Design the front half of a toy robot's left arm. The hollow arm swings at the shoulder; its elbow is fixed, with the forearm 35° forward. Sizes in mm from the shoulder axis, x outward from the arm's inner face.

- The rear half meets it on a seam through the shoulder axis, bending with the forearm.
- Shoulder spigot: 14 across, with flats 11.6 apart front and rear, from x 0 to 5.4. A pilot hole for a 2 mm screw enters it from below at x 2.7.
- The torso's side is 0.8 inboard of x 0.
- Hand: centred at x 13.4. Its stem, 3 wide and 11.3 front to rear, passes the wrist's end, 17 forward and 45.3 down. Behind a neck 1.5 long is a head 8 wide.
- Drive torque 0.16 N m; 10 N pull on the hand.
- 50,000 a year; white, seen from all sides.

Two halves let the arm close round the hand's stem, and ABS lets them be cemented without screws on show. This half has walls of 1.5 and draws forward, away from the seam. For that the wrist's cuff is flush at its sides, within 0.03: a square step there, even 0.25 high, would face back up the forearm and lock in the steel. The cuff keeps its bevelled step before and behind, but the bevel starts 0.1 under the skin, since a square foot of 0.125 would lock too. The rear half's designer is asked for the same flush sides, so that the cuff meets at the seam.

At the shoulder it forms half the socket for the spigot, with 0.04 clearance and one of the two flats that pass the torque. Ribs carry the socket, and the lowest of them is half a screw seat, 0.75 thick, in the armpit. One screw then holds the finished arm, and its head is hidden.

The shoulder is cored from the seam to a skin of 1.5. Left solid, it would be 3.5 thick from the socket's flat to the front skin and about 6 in front of the notch for the screw's head, and the white front would show sink marks there, as it would over round bosses 4 across under the pins. Only ribs about 0.9 thick at the skin remain: one along each edge of the flat, one across near the spigot's end, one under each pin, the screw's seat, and a wall beside its head. The drive's 160 N mm presses with 160 / 7 = 23 N on a rib of 0.9 × 5.4, about 5 MPa. The rib across and the wall of the arm's inner face, 3.6 apart, keep the arm from tilting on the spigot: 10 N sideways on the hand, some 55 down, puts 10 × 55 / 3.6 = 153 N on 0.75 × 11.7 of the two halves, about 17 MPa. The pins are flattened to 0.65, just within their ribs, since a round one would overhang and lock the core; they still fit round holes in the rear half.

The screw's seat is 0.75 thick, because one of 1.6 would sink the skin, and with its draft this one is 0.9 there. The inner face's wall and the rib across stand between it and the spigot on either side of the screw, so it is clamped and not bent, and the 7 mm screw goes 6.25 into a pilot hole 6.5 deep. The head bears on both halves, so the rear half's designer is asked to bring that half's seat down from 1.6 to 0.75 as well.

At the wrist this half carries the whole end wall, 1.4 thick, so the seam does not cross the end. A slot of 3.1, open to the rear, lets the hand slide in before the arm is closed. With 5 N on each side of the slot, 4 mm from the side wall, the front 5.6 mm of the end wall alone sees about 5 × 4 / 1.8 = 11 MPa.

Two flat pins, 1.8 across and 2.5 long, line up the rear half while the cement sets.

The model, in build123d:

```python
"""Left arm front, in the robot's coordinates: y to the rear, z up. The shoulder axis lies at y 2.3, z 107, and the brief's x 0 at x 34.4."""

import math
from functools import cache
from itertools import accumulate
from build123d import *

SHOULDER_Y, SHOULDER_Z = 2.3, 107
LIMB_WALL = 1.5
DRAFT = 1
FINE_DRAFT = 0.6
STEP_BEVEL = 0.7
ARM_TOP, ELBOW_Z, ELBOW, ELBOW_R, FOREARM = 118.3, 86, 35, 11, 29.7
ARM_ROWS = [(0, 28, 35.5, 2.6), (1, 26, 39.6, 5.2), (3, 25, 42.8, 7.4), (7, 26, 45.6, 8.9), (11, 28, 47.8, 9.3), (16, 32, 50.2, 9.3), (22, 36.1, 52.6, 9.3),
            (28, 38.3, 54.6, 9.3), (33, 39.3, 55.8, 9.1), (39, 39.5, 56.1, 8.7), (52, 39.5, 56.1, 8.1), (64, 39.5, 56.1, 8.1)]
ARM_FULL, ARM_FACE_X = 0.8, 34.4
CUFF, CUFF_SWELL = 7.5, 0.6  # its step before and behind
CUFF_SINK, BEVEL_SINK = 0.03, 0.1  # under the skin, at its sides and at the bevel's foot: a step that faces up the forearm would lock in the mould
EPAULETTE = ((34.4, 114.4), (45.5, 111.3), 0.3)  # its lower edge (x, z), and its rise
BADGE = ((39.8, 116.8), 25, 4.3, 0.65)  # centre (x, z), lean, radius, rise
CLAW_X = 47.8
CLAW_T = 11.3
CLEAR = 2.3
WELL = 4.3
SEAT = 0.75  # under the screw's head; with its draft it is 0.9 at the skin
SHOULDER_D = 14
SPIGOT_FLATS = 11.6
SPIGOT_L = 5.4
ARM_SCREW_X = 37.1
ARM_PINS, ARM_PIN = [(46, 98), (CLAW_X, 75)], (1.8, 2.5)  # (x, z); diameter, length
ARM_RIB, PIN_FLAT = 0.9, 0.65  # ribs at the skin, where thicker ones would show; the pins' thickness, within their ribs
CUFF_END = 1.4
STEM = 3


def tan(degrees):
    return math.tan(math.radians(degrees))


def block(x0, x1, y0, y1, z0, z1):
    return Solid.make_box(abs(x1 - x0), abs(y1 - y0), abs(z1 - z0), Plane((min(x0, x1), min(y0, y1), min(z0, z1))))


def rod(at, way, d, length, draft=0.5):
    """A round boss or hole: d across at `at`, growing by the draft along `way`."""
    plane = Plane(at, z_dir=way)
    return Solid.make_cone(d / 2, d / 2 + length * tan(draft), length, plane) if draft else Solid.make_cylinder(d / 2, length, plane)


def rounded(points, radii):
    """A polygon in XY with a radius at each corner (0 leaves it sharp)."""
    points, turns = [Vector(p) for p in points], []
    for k, (p, r) in enumerate(zip(points, radii)):
        a, b = (points[k - 1] - p).normalized(), (points[(k + 1) % len(points)] - p).normalized()
        half = math.radians(a.get_angle(b)) / 2
        turns.append([p + a * (r / math.tan(half)), p + (a + b).normalized() * (r / math.sin(half) - r), p + b * (r / math.tan(half))] if r else [p])
    edges = []
    for k, turn in enumerate(turns):
        edges += [Edge.make_three_point_arc(*turn)] if len(turn) > 1 else []
        edges.append(Edge.make_line(turn[-1], turns[(k + 1) % len(turns)][0]))
    return Wire(edges)


def oblong(w, h, r=0.0, centre=(0, 0)):
    x, y = centre
    return rounded([(x - w / 2, y - h / 2), (x + w / 2, y - h / 2), (x + w / 2, y + h / 2), (x - w / 2, y + h / 2)], [r] * 4)


def prism(plane, outline, start, end):
    """An outline on a plane, extruded between two distances along its normal."""
    return Solid.extrude(plane.offset(start) * Face(outline), plane.z_dir * (end - start))


def drafted(plane, w, h, r, length, draft=DRAFT):
    """A rib, boss or pocket of w by h on a plane, narrowing by the draft along its normal."""
    less = 2 * abs(length) * tan(draft)
    return Solid.make_loft([plane * oblong(w, h, r), plane.offset(length) * oblong(w - less, h - less, r and max(r - less / 2, 0.1))], ruled=True)


def even(rows, count):
    """Rows at even steps, on curves that pass through the given ones and never overshoot them."""
    steps = [math.hypot(b[0] - a[0], max(abs(v - u) for u, v in zip(a[1:4], b[1:4]))) for a, b in zip(rows, rows[1:])]
    rates = [[(v - u) / h for u, v in zip(a, b)] for a, b, h in zip(rows, rows[1:], steps)]
    slopes = [rates[0], *([2 * p * q / (p + q) if p * q > 0 else 0 for p, q in zip(a, b)] for a, b in zip(rates, rates[1:])), rates[-1]]
    starts, out = [0, *accumulate(steps)], []
    for i in range(count):
        s = i * starts[-1] / (count - 1)
        k = max(j for j in range(len(steps)) if starts[j] <= s)
        t, h = (s - starts[k]) / steps[k], steps[k]
        out.append([(1 + 2 * t) * (1 - t) ** 2 * a + t * (1 - t) ** 2 * h * p + t * t * (3 - 2 * t) * b + t * t * (t - 1) * h * q
                    for a, b, p, q in zip(rows[k], rows[k + 1], slopes[k], slopes[k + 1])])
    return out


def arm_plane(s):
    """The section plane at a distance along the arm's centre line: x across, y to the back, z up the arm."""
    straight, arc = ARM_TOP - ELBOW_Z - ELBOW_R * tan(ELBOW / 2), ELBOW_R * math.radians(ELBOW)
    a, beyond = min(max(s - straight, 0), arc) / ELBOW_R, max(s - straight - arc, 0)
    y = SHOULDER_Y - ELBOW_R * (1 - math.cos(a)) - beyond * math.sin(a)
    z = ARM_TOP - min(s, straight) - ELBOW_R * math.sin(a) - beyond * math.cos(a)
    return Plane((0, y, z), x_dir=(1, 0, 0), z_dir=(0, math.sin(a), math.cos(a)))


WRIST_S = ARM_TOP - ELBOW_Z - 2 * ELBOW_R * tan(ELBOW / 2) + ELBOW_R * math.radians(ELBOW) + FOREARM
WRIST = arm_plane(WRIST_S)


def arm_section(x0, x1, half, side):
    """The front (-1) or rear (1) half of a section; its sides lean in from the seam."""
    x, a = (x0 + x1) / 2, (x1 - x0) / 2
    arcs = [[(x + w * a, 0), (x + w * (a - ARM_FULL * half * tan(1.5)), side * ARM_FULL * half), (x + w * ARM_FULL * a, side * half),
             (x, side * half)][::w] for w in (1, -1)]
    return [Edge.make_bezier(*arc) for arc in arcs]


@cache
def arm_body(side, depth=0.0, past=0.0):
    """One half of the left arm, `depth` under its skin and `past` beyond the seam. It runs on beyond the wrist and into the torso."""
    rings = []
    for s, x0, x1, half in even(ARM_ROWS, 22):
        plane = arm_plane(s + depth * max(1 - s / 9, 0))
        x0, x1 = x0 + 1.08 * depth, x1 - 1.08 * depth
        ring = Wire([*arm_section(x0, x1, half - depth + past, side), Edge.make_line((x0, 0), (x1, 0))])
        rings.append(plane * Pos(0, -side * past) * ring)
    return Solid.make_loft(rings)


def above(z):
    return Plane.XY.offset(z)


def facing(side, y=0.0, z=0.0, x=0.0):
    """A plane that looks to the front (-1) or rear (1), with +z up."""
    return Plane((x, y, z), x_dir=(-side, 0, 0), z_dir=(0, side, 0))


def spigot_outline(more=0.0):
    with BuildSketch() as spigot:
        Circle(SHOULDER_D / 2 + more)
        Rectangle(SPIGOT_FLATS + 2 * more, 2 * SHOULDER_D, mode=Mode.INTERSECT)
    return spigot.sketch


def arm_beyond(side, shift=0.0):
    """All that lies on the other half's side of the seam, moved by `shift` into this half."""
    reach = 70
    knee_y, knee_z = SHOULDER_Y + side * shift, ELBOW_Z - side * shift * tan(ELBOW / 2)
    low = (knee_y - reach * tan(ELBOW), knee_z - reach)
    corners = [(knee_y, knee_z + reach), (knee_y, knee_z), low, (-side * 80, low[1]), (-side * 80, knee_z + reach)]
    return prism(Plane.YZ, rounded(corners, [0, ELBOW_R + side * shift, 0, 0, 0]), -10, 100)


def cuff(side, end, past):
    _, x0, x1, half = ARM_ROWS[-1]
    x0, x1, start = x0 + CUFF_SINK, x1 - CUFF_SINK, WRIST_S - CUFF
    ring = lambda s, g: arm_plane(s) * Pos(0, -side * past) * Wire([*arm_section(x0, x1, half + g + past, side), Edge.make_line((x0, 0), (x1, 0))])
    return Solid.make_loft([ring(start, -BEVEL_SINK), ring(start + STEP_BEVEL, CUFF_SWELL), ring(end, CUFF_SWELL)], ruled=True)


def arm_face(side, x):
    """The arm's flat toward the torso, with its draft."""
    return Plane((x, SHOULDER_Y, 0), z_dir=(1, -side * tan(FINE_DRAFT), 0))


def arm_pins():
    return [Vector(x, SHOULDER_Y - max(ELBOW_Z - z, 0) * tan(ELBOW), z) for x, z in ARM_PINS]


ARM_SEAT_Z = SHOULDER_Z - SHOULDER_D / 2 - SEAT


def arm_openings():
    """The socket for the hub's spigot, the screw's hole, and the notch in the armpit for its head and the driver."""
    hub, seat = Plane((ARM_FACE_X, SHOULDER_Y, SHOULDER_Z), x_dir=(0, 1, 0), z_dir=(1, 0, 0)), above(ARM_SEAT_Z)
    socket = Solid.extrude((hub.offset(-2) * spigot_outline(0.04)).face(), (SPIGOT_L + 3.2, 0, 0))
    notch = oblong(10, WELL, WELL / 2 - 0.1, (ARM_SCREW_X + WELL / 2 - 5, SHOULDER_Y))
    return [socket, prism(seat, notch, -15, 0), rod((ARM_SCREW_X, SHOULDER_Y, ARM_SEAT_Z - 1), (0, 0, 1), CLEAR, SEAT + 2, 0)]


def arm_rib(side, x0, x1, z0, z1, y=SHOULDER_Y):
    """A rib from within the skin to past the seam, which lies at `y`; it narrows toward the seam, to draw."""
    return drafted(facing(side, y + side * 9, (z0 + z1) / 2, (x0 + x1) / 2), x1 - x0, z1 - z0, 0, -12, FINE_DRAFT)


def arm_ribs(side):
    """All that the core leaves standing inside the skin."""
    half, (upper, lower) = ARM_RIB / 2, arm_pins()
    return [
        *[arm_rib(side, 34, 40, z - half, z + half) for z in (SHOULDER_Z - 3.5, SHOULDER_Z + 3.5)],  # along the edges of the socket's flat
        arm_rib(side, 38.3, 38.3 + ARM_RIB, ARM_SEAT_Z + 0.35, ARM_TOP),  # across, near the spigot's end
        arm_rib(side, 34, 40, ARM_SEAT_Z - 0.125, ARM_SEAT_Z + 0.825),  # the screw's seat; socket and notch trim it
        arm_rib(side, 39.3, 39.3 + ARM_RIB, ELBOW_Z, ARM_SEAT_Z + 0.35),  # beside the screw's head
        arm_rib(side, 39.8, 53, upper.Z - half, upper.Z + half, upper.Y),  # under the pins
        arm_rib(side, 40.5, 56, lower.Z - half, lower.Z + half, lower.Y),
    ]


@cache
def arm_half(side):
    (ax, az), (bx, bz), pad = EPAULETTE
    (cx, cz), lean, radius, rise = BADGE
    with BuildPart() as arm:
        add(arm_body(side, 0, 0.3).split(WRIST.offset(CUFF_END + 1), Keep.TOP))
        add(arm_body(side, -pad, 0.5).split(Plane((ax, SHOULDER_Y, az), z_dir=(az - bz, -side * 0.2, bx - ax)), Keep.TOP))
        up = Vector(tan(lean), 0, 1).normalized()
        add(arm_body(side, -rise, 0.7) & rod(Vector(cx, SHOULDER_Y, cz) - up * 2.5, up, 2 * radius, 6, 0))
        add(cuff(side, WRIST_S - (side > 0) * (CUFF_END + 0.03), 0.2))
        split(bisect_by=arm_face(side, ARM_FACE_X))
        room = arm_body(side, LIMB_WALL, 0.9).split(WRIST.offset(CUFF_END if side < 0 else 0), Keep.TOP).split(arm_face(side, ARM_FACE_X + LIMB_WALL), Keep.TOP)
        with BuildPart(mode=Mode.PRIVATE) as core:
            add(room)
            add(arm_ribs(side), mode=Mode.SUBTRACT)
        add(core.part, mode=Mode.SUBTRACT)
        add(arm_beyond(side), mode=Mode.SUBTRACT)
        add(arm_openings(), mode=Mode.SUBTRACT)
    return arm.part


def claw_slot():
    return WRIST * block(CLAW_X - STEM / 2 - 0.05, CLAW_X + STEM / 2 + 0.05, -CLAW_T / 2 - 0.05, 10, -1, CUFF_END + 0.2)


d, long = ARM_PIN
with BuildPart() as arm:
    add(arm_half(-1))
    add(cuff(1, WRIST_S, 0.2).split(WRIST.offset(CUFF_END), Keep.BOTTOM) - arm_beyond(1))  # it carries the whole end of the cuff
    add(claw_slot(), mode=Mode.SUBTRACT)
    for at in arm_pins():  # flattened, so that they do not overhang their ribs
        flat = block(at.X - d, at.X + d, at.Y - 2, at.Y + long + 1, at.Z - PIN_FLAT / 2, at.Z + PIN_FLAT / 2)
        add(rod(at - (0, 1, 0), (0, 1, 0), d, long + 1, -FINE_DRAFT) & flat)

result = arm.part
```
